On a walking aid's waist belt, each rear clip carries one leg's assist and must never be moved to the other side, yet it has to slide at least 20 mm each way to suit the wearer's waist; this part ties it to its own stretch of belt. The clip's inner leg is 24 mm wide and 1.5 mm thick, presses on the belt's inner face and has an upright opening 10 mm wide and 40 mm high on its centre line. From that centre line the inner face runs straight for 17 mm each way, then curves at about 61 mm radius toward the flank and 154 mm toward the back. It lies against the wearer's clothes and gets damp with sweat; 4,000 a year.

A tape sewn to the belt at both ends and threaded through the clip's opening lets the clip slide but not leave. On the flank side it runs between leg and belt, then passes through the opening and over the leg toward the back.

Its length follows from the slide. It is about 103 mm long. Less the 24 mm clip, that leaves 39 mm on each side. With 13 mm sewn down at each end, 26 mm of travel remains, against the 20 mm asked. Toward the back the seam stops the leg there; toward the flank the leg lies on top of the tape and can ride on over the seam, so 26 mm is the least it has.

It is nylon tape, 0.6 mm thick, so that the clip's leg still lies close to the belt and the tape adds little where it crosses the leg. At 15 mm high it has plenty of room in the 40 mm opening and does not bind when the clip tilts.

It is laser cut, because the heat seals the edges and a cut nylon weave would otherwise fray as the clip rubs along it.

The part in CadQuery (millimetres):

```python
"""Keeper tape. Keeps a rear clip on its own side of the belt, so that one leg's assist cannot be hung on the other hip.

Drawn as it lies on the belt, from the middle of its flank end: x sets off along the tape, y toward the wearer, z along its height.
The clip's centre line crosses it about 51 mm along.
"""

from math import acos, atan2, copysign, cos, degrees, radians, sin, tan
import cadquery as cq

HIP_HALF_SPAN, HIP_HEIGHT = 166, 489.5
SPLAY = 4  # degrees by which each leg's assist leans inward toward the knee
LEFT = -1
BEARING_W = 7
KEEPER_T = 1
SPACER_T = 1.5
BRACKET_T = 3
TIP = (104, 106)
CURL_R, CURL_WAY, CURL_START, CURL_ANGLE = 50, 20, 30, 30  # first bend of the bracket arm that carries the clip: toward the waist
WRAP_R, WRAP_START = 42, 45  # second bend: lays that arm's tip upright on the belt
CLIP_TURN = 35  # of the belt at a clip, from its direction at the front
CLIP_T = 1.5
CLIP_GAP = 5
TAPE_H, TAPE_T, TAPE_FLANK, TAPE_BACK, TAPE_KINK_R, TAPE_KINK = 15, 0.6, 30, 12, 3, 30  # the keeper tape; flank, back and kink in degrees
CLIP_BITE = 0.3  # how far the clip's leg outside the belt sinks into the belt's edging; the inner leg takes the rest of the squeeze
BELT_T = 5
BELT_HALF_SPAN = 145
BELT_SEAT = 34
BINDING_T = 1


def shift(x=0, y=0, z=0):
    return cq.Location(cq.Vector(x, y, z))


def turn_y(angle):
    return cq.Location(cq.Vector(0, 0, 0), cq.Vector(0, 1, 0), angle)


def turn_z(angle):
    return cq.Location(cq.Vector(0, 0, 0), cq.Vector(0, 0, 1), angle)


def position(place):
    return cq.Vector(*place.toTuple()[0])


def unit(hand):
    """The frame of one leg's assist, at the hip. The left one is the right one turned half round."""
    upright = cq.Location(cq.Plane(origin=(0, 0, 0), xDir=(0, 1, 0), normal=(1, 0, 0)))
    return shift(0, 0, HIP_HEIGHT) * turn_z(90 + 90 * hand) * shift(HIP_HALF_SPAN) * turn_y(SPLAY) * upright


def turned(place, vector):
    return position(place * shift(*vector)) - position(place)


def roll(way, start, radius, angle):
    """Where the flat beyond a rolled zone goes. The zone begins at start along way, and turns toward -z."""
    arc = shift(start, 0, -radius) * turn_y(angle) * shift(-start - radius * radians(angle), 0, radius)
    return turn_z(way) * arc * turn_z(-way)


def stations(path):
    """Frames along a strip's middle line. A step is a length, or (radius, degrees to the left)."""
    at, found = shift(), []
    for step in path:
        if isinstance(step, tuple):
            side = copysign(step[0], step[1])
            found.append([at * shift(0, side) * turn_z(step[1] * part) * shift(0, -side) for part in (0, 0.5, 1)])
        else:
            found.append([at, at * shift(step)])
        at = found[-1][-1]
    return found


def end_of(path):
    return stations(path)[-1][-1]


def strip_section(path, thickness):
    """The edge view of a bent strip."""
    left, right = (
        [[position(frame * shift(0, side)).toTuple()[:2] for frame in frames] for frames in stations(path)]
        for side in (thickness / 2, -thickness / 2)
    )
    back = [points[::-1] for points in reversed(right)]
    end = [left[-1][-1], back[0][0]]
    section = cq.Workplane("XY").moveTo(*left[0][0])
    for points in [*left, end, *back]:
        if len(points) == 3:
            section = section.threePointArc(points[1], points[2])
        else:
            section = section.lineTo(*points[1])
    return section.close()


def jog(offset, radius, angle):
    """The steps that carry a strip so far to the left."""
    slope = (abs(offset) - 2 * radius * (1 - cos(radians(angle)))) / sin(radians(angle))
    return [(radius, copysign(angle, offset)), slope, (radius, -copysign(angle, offset))]


def merge(offset, radius, angle):
    """A strip runs so far to the right of a path that goes from straight to a left-hand arc: where it must begin to turn, and its own arc, to meet that arc."""
    return -offset / tan(radians(angle / 2)), (radius + offset / (1 - cos(radians(angle))), angle)


BEARING_Z = -KEEPER_T - BEARING_W
AXLE_FACE_Z = BEARING_Z - SPACER_T
BRACKET = shift(0, 0, AXLE_FACE_Z - BRACKET_T / 2)  # its middle plane, in the unit
CURL = (CURL_WAY, CURL_START, CURL_R, CURL_ANGLE)
_facing = turned((unit(LEFT) * roll(*CURL)).inverse, (sin(radians(CLIP_TURN)), cos(radians(CLIP_TURN)), 0))
WRAP = (degrees(atan2(_facing.y, _facing.x)), WRAP_START, WRAP_R, degrees(acos(_facing.z)))
_up = turned((unit(LEFT) * roll(*CURL) * roll(*WRAP)).inverse, (0, 0, 1))
TIP_FLAT = shift(*TIP) * turn_z(degrees(atan2(-_up.x, _up.y)))  # in the flat: x level, y upright as worn
_belt_middle = shift(0, 0, -BRACKET_T / 2 - CLIP_T + CLIP_BITE - BINDING_T - BELT_T / 2)
CLIP_AT = position(unit(LEFT) * BRACKET * roll(*CURL) * roll(*WRAP) * TIP_FLAT * _belt_middle)
_sin, _cos = sin(radians(CLIP_TURN)), cos(radians(CLIP_TURN))
FRONT_R = (CLIP_AT.x - BELT_SEAT / 2 * _cos) / _sin
SIDE_R = (BELT_HALF_SPAN - CLIP_AT.x - BELT_SEAT / 2 * _cos) / (1 - _sin)
CLIP_LIFT = BINDING_T - CLIP_BITE + (BELT_T + CLIP_T) / 2  # of the outer leg, off the belt's middle
_inside, _leg_middle = (BELT_T + TAPE_T) / 2, CLIP_GAP + CLIP_T - CLIP_LIFT
_under, _over = (_leg_middle + way * (CLIP_T + TAPE_T) / 2 for way in (-1, 1))
_through = jog(_over - _under, TAPE_KINK_R, TAPE_KINK)
_seat = (BELT_SEAT - position(end_of(_through)).x) / 2
(_early, _flank_arc), (_late, _back_arc) = merge(_inside - _under, SIDE_R - _inside, TAPE_FLANK), merge(_inside - _over, FRONT_R - _inside, TAPE_BACK)
TAPE_PATH = [2, _flank_arc, _seat + _early, *_through, _seat + _late, _back_arc, 2]

tape = strip_section(TAPE_PATH, TAPE_T).extrude(TAPE_H / 2, both=True)

result = tape
```
